Two caps close the rear ends of an air slide's bores and carry the washers on which its pistons land. All depths are from the body's rear face.

- Bore: 8 mm to depth 2.3, a cone to depth 3.3, then a 7.00 mm seat to depth 6.5, then 6.6 mm.
- A retaining ring 0.4 mm thick, in a groove from depth 0.8 to 1.3, takes the outward load.
- Seal: a stock O-ring, 5 x 1.2 mm, in the 7 mm seat.
- The parked piston's end is at depth 10. Between it and the cap goes a polyurethane washer 2 mm thick, 5 mm outside, 2.5 mm inside. The cap must hold it and let it squash by 0.7 mm.
- Load: 27 N outwards at 0.7 MPa, 40 N at proof pressure.
- It must come out for overhaul.
- 400 a year, used in dry air.

The cap only seals and holds, so aluminium 6061-T6 is enough, turned and anodised.

Its 6.94 mm body sits in the 7 mm seat and stops on the step to 6.6 mm. A 7.94 mm flange, 0.8 mm thick, fills the wider mouth and bears on the retaining ring. A 6.94 mm end would leave much of the ring unsupported.

The seal groove has a 5 mm root, which leaves 1 mm for the 1.2 mm cord, a squeeze of about 17 %. Inside, a 5.9 mm nose reaches to depth 8 and places the washer against the parked piston.

The washer is stretched over a 2.9 mm peg, so it stays on during assembly. The peg is 1.2 mm high, which leaves 0.8 mm of cushion before metal meets metal. The outer face has an M3 thread 3 mm deep, in a 2.5 mm hole drilled 4 mm deep, so that a screw can draw the cap for overhaul. The cap lies 1.3 mm below the body's face, so with the ring out and only a plain pocket, nothing could pull it against its seal. The thread reaches just under the seal groove and leaves a wall of 1 mm there. All the sealing and seating diameters are cut in one chucking.

CAD program (CadQuery, mm):

```python
"""Rear cap. Its z runs inward from its outer face, which lies at depth 1.3.

ROD_X, MAGNET_X and PISTON_X are measured from the body's front face.
"""

from math import radians, tan
import cadquery as cq

DRILL_POINT = 140
LEAD_IN = 0.3
BODY_L = 51.5
SEAT_D, SEAT_L = 7, 6.5  # closure seats
RING_GROOVE_AT = 0.8
RING_GROOVE_W = 0.5
ROD_L = 33.3
ROD_X = -0.3
WASHER_T = 0.3
MAGNET_L = 2.5
PISTON_D = 5.9
PISTON_L = 5.7
CLOSURE_D = 6.94
CLOSURE_ROOT_D = 5
CLOSURE_LAND = 0.9
SEAL_GROOVE_W = 1.6
FLANGE_D, FLANGE_T, FLANGE_EDGE = 7.94, 0.8, 0.1  # the flange fills the mouth and bears on the retaining ring
BUMPER_T = 2
PEG_D = 2.9
PEG_L = 1.2
PULLER_D, PULLER_THREAD = 3, 3  # M3 x 0.5: a screw draws the cap for overhaul
PULLER_DRILL_D, PULLER_DRILL_DEPTH = 2.5, 4
CLOSURE_X = RING_GROOVE_AT + RING_GROOVE_W
MAGNET_X = ROD_X + ROD_L + WASHER_T
PISTON_X = MAGNET_X + MAGNET_L
CAP_HEAD_L, CAP_L = SEAT_L - CLOSURE_X, BODY_L - CLOSURE_X - PISTON_X - PISTON_L - BUMPER_T


def point_length(d):
    return d / 2 / tan(radians(DRILL_POINT / 2))


def turned(profile):
    """Revolves an outside profile of (diameter, z) about Z."""
    corners = [(0, profile[0][1]), *((d / 2, z) for d, z in profile), (0, profile[-1][1])]
    return cq.Workplane("XZ").polyline(corners).close().revolve(360, (0, 0), (0, 1))


CAP_PROFILE = [(FLANGE_D - 2 * FLANGE_EDGE, 0), (FLANGE_D, FLANGE_EDGE),
               (FLANGE_D, FLANGE_T - FLANGE_EDGE), (FLANGE_D - 2 * FLANGE_EDGE, FLANGE_T),
               (CLOSURE_D, FLANGE_T), (CLOSURE_D, CAP_HEAD_L), (PISTON_D, CAP_HEAD_L),
               (PISTON_D, CAP_L), (PEG_D, CAP_L), (PEG_D, CAP_L + PEG_L - LEAD_IN), (PEG_D - 2 * LEAD_IN, CAP_L + PEG_L)]
CAP_GROOVE_AT = CAP_HEAD_L - CLOSURE_LAND - SEAL_GROOVE_W

seal_groove = (
    cq.Workplane("XY", origin=(0, 0, CAP_GROOVE_AT))
    .circle(SEAT_D / 2)
    .circle(CLOSURE_ROOT_D / 2)
    .extrude(SEAL_GROOVE_W)
)

# threaded length, then the tapping drill and its point
puller_hole = turned([
    (PULLER_D, 0), (PULLER_D, PULLER_THREAD),
    (PULLER_DRILL_D, PULLER_THREAD), (PULLER_DRILL_D, PULLER_DRILL_DEPTH),
    (0, PULLER_DRILL_DEPTH + point_length(PULLER_DRILL_D)),
][:-1]).union(
    cq.Workplane("XZ")
    .moveTo(0, PULLER_DRILL_DEPTH)
    .lineTo(PULLER_DRILL_D / 2, PULLER_DRILL_DEPTH)
    .lineTo(0, PULLER_DRILL_DEPTH + point_length(PULLER_DRILL_D))
    .close()
    .revolve(360, (0, -PULLER_DRILL_DEPTH, 0), (0, 1, 0))
)

cap = turned(CAP_PROFILE).cut(seal_groove).cut(puller_hole)

result = cap
```
